Near each end of a robot track an inductive switch must face a passing steel vane, and this part holds the switch on the rail's vertical side and lets its position along the rail be set by about ±4 mm. The rail offers two M4 tapped holes 18 mm apart, 61 mm above its underside. At the track's drive end a grease plug sits in the same side of the rail: its head, 27 mm across and 1.6 mm high, has its centre 42 mm up and 32 mm from the middle of the two holes, toward the drive. The switch is 32 × 20 × 8 mm, lies lengthwise with its centre 45 mm up, midway between those holes, and is held by two M3 screws, 11 mm apart in height and 6 mm to one side of its centre; at the other end of the track it is turned by half a turn. The vane's face passes 18 mm from the rail, the switch senses steel at up to 5 mm, and 300 of these parts are wanted each year.

The vane fixes the thickness: 18 mm, less the 8 mm switch and a 2 mm air gap, leaves an 8 mm plate. The gap is well inside the 5 mm range, and still allows for play in the carriage.

- It is milled from 6061 flat bar, 36 × 34 mm. A flat block needs no bends, and 8 mm is thick enough to tap M3 for the switch.
- Two slots, 12 × 4.5 mm and 18 mm apart, let the plate slide 4 mm each way on its M4 screws. At the drive end, though, a plain rectangle would meet the grease plug's head after 0.5 mm (32 − 13.5 − 18), and so miss 3.5 mm of its travel toward the drive. Its lower corner on that side is therefore cut away, 4 mm wide and 22 mm high, which leaves 0.5 mm beside the plug at full travel and 2.75 mm of metal under the slot.
- The slots lie 16 mm above the switch's centre. The M4 heads then clear its upper edge by 2.5 mm, so the position can be set with the switch in place.
- There are four M3 taps, 6 mm to either side of the middle, though the switch uses two. The same piece therefore serves both ends of the track.

The part in CadQuery (millimetres):

```python
"""Switch bracket.

The origin is on the face against the rail, midway between the rail's two holes and 51 mm above the rail's underside.
X points away from the track's drive end, Y up and Z away from the rail; SWITCH_Z, SWITCH_BRACKET_Z and SWITCH_SLOT_Z are heights above the rail's underside.
"""

import cadquery as cq

CLEAR = {3: 3.4, 4: 4.5, 5: 5.5, 6: 6.6, 8: 9}
SWITCH_Z = 45
SWITCH_SCREW = (6, 5.5)
SWITCH_BRACKET, SWITCH_BRACKET_Z, SWITCH_SLOT_X, SWITCH_SLOT_L, SWITCH_SLOT_Z = (36, 34, 8), 51, 9, 12, 61
PLUG_CUT_W, PLUG_CUT_H = 4, 22  # off the lower corner toward the drive, for the grease plug's head


def rounded_box(w, h, t, r, x=0, y=0):
    return (
        cq.Workplane("XY")
        .box(w, h, t, centered=(True, True, False))
        .edges("|Z")
        .fillet(r)
        .translate((x, y, 0))
    )


PLUG_CUT = rounded_box(
    2 * PLUG_CUT_W, 2 * PLUG_CUT_H, SWITCH_BRACKET[2], 2, -SWITCH_BRACKET[0] / 2, -SWITCH_BRACKET[1] / 2
)  # centred on the corner

result = (
    rounded_box(*SWITCH_BRACKET, 2)
    .cut(PLUG_CUT)
    .faces(">Z")
    .workplane(origin=(0, SWITCH_SLOT_Z - SWITCH_BRACKET_Z, 0))
    .rarray(2 * SWITCH_SLOT_X, 1, 2, 1)
    .slot2D(SWITCH_SLOT_L, CLEAR[4])
    .cutThruAll()
    .faces(">Z")
    .workplane(origin=(0, SWITCH_Z - SWITCH_BRACKET_Z, 0))
    .rarray(2 * SWITCH_SCREW[0], 2 * SWITCH_SCREW[1], 2, 2)
    .hole(3)
)
```
